- Keeps a lift arm's link on the squared end of its drive shaft; there is one at each end.
- Link: a 13 mm square hole with rounded corners, 16.9 mm across them. Round it is a recess of 19.4 mm diameter, 2 mm deep from the link's outer face.
- Shaft: ends 0.2 mm below the recess's floor, with an M5 thread in its centre.
- Load: clamping only. The square carries the arm's torque.
- Outside on a sewer crawler, in sewage and grit, often hosed down.
- Taken off whenever the arm is serviced.
- 120 a year.

The cap must press on the link and not on the shaft, or the link would stay loose. The 0.2 mm gap under it ensures that, provided the cap reaches past the square's corners. At 19 mm diameter it does so by about 1 mm, and still drops into the 19.4 mm recess.

A countersunk M5 screw leaves no head for grit and rags to catch on. Its cone is 11.2 mm wide at the top. In a thickness of 3.5 mm it leaves 0.65 mm of straight hole below, so the screw seats on the cone. The cap stands 1.5 mm proud of the link, with a 0.6 mm chamfer on its rim.

Stainless 303 stands the wet and turns cleanly. Each cap is turned and parted off from bar, then faced on its seat.

The part in build123d (millimetres):

```python
"""Shaft cap."""

from math import hypot
from build123d import *

CLEARANCE = {2: 2.4, 2.5: 2.9, 3: 3.4, 4: 4.5, 5: 5.5, 6: 6.6, 8: 9}
SUNK_HEAD = 2.24  # ISO 10642 head, in diameters
CAP_D = 19
CAP_T = 3.5


def corners(profile):
    """The corners of a turned profile (r, s); a third number is that corner's chamfer."""
    out = []
    for before, here, after in zip(profile[-1:] + profile[:-1], profile, profile[1:] + profile[:1]):
        if len(here) == 2:
            out.append(here)
            continue
        for other in (before, after):
            share = here[2] / hypot(other[0] - here[0], other[1] - here[1])
            out.append((here[0] + (other[0] - here[0]) * share, here[1] + (other[1] - here[1]) * share))
    return out


def turned(profile, axis=Axis.Z, mode=Mode.ADD):
    """Revolves a profile of radii and stations about z or x."""
    with BuildSketch(Plane.XZ) as section:
        Polygon(*[p if axis == Axis.Z else p[::-1] for p in corners(profile)], align=None)
    revolve(section.sketch, axis, mode=mode)


SHAFT_CAP_PROFILE = [(CLEARANCE[5] / 2, 0), (CAP_D / 2, 0), (CAP_D / 2, CAP_T, 0.6), (SUNK_HEAD * 2.5, CAP_T), (CLEARANCE[5] / 2, CAP_T - SUNK_HEAD * 2.5 + CLEARANCE[5] / 2)]
profile = SHAFT_CAP_PROFILE

with BuildPart() as piece:
    turned(profile)

result = piece.part
```
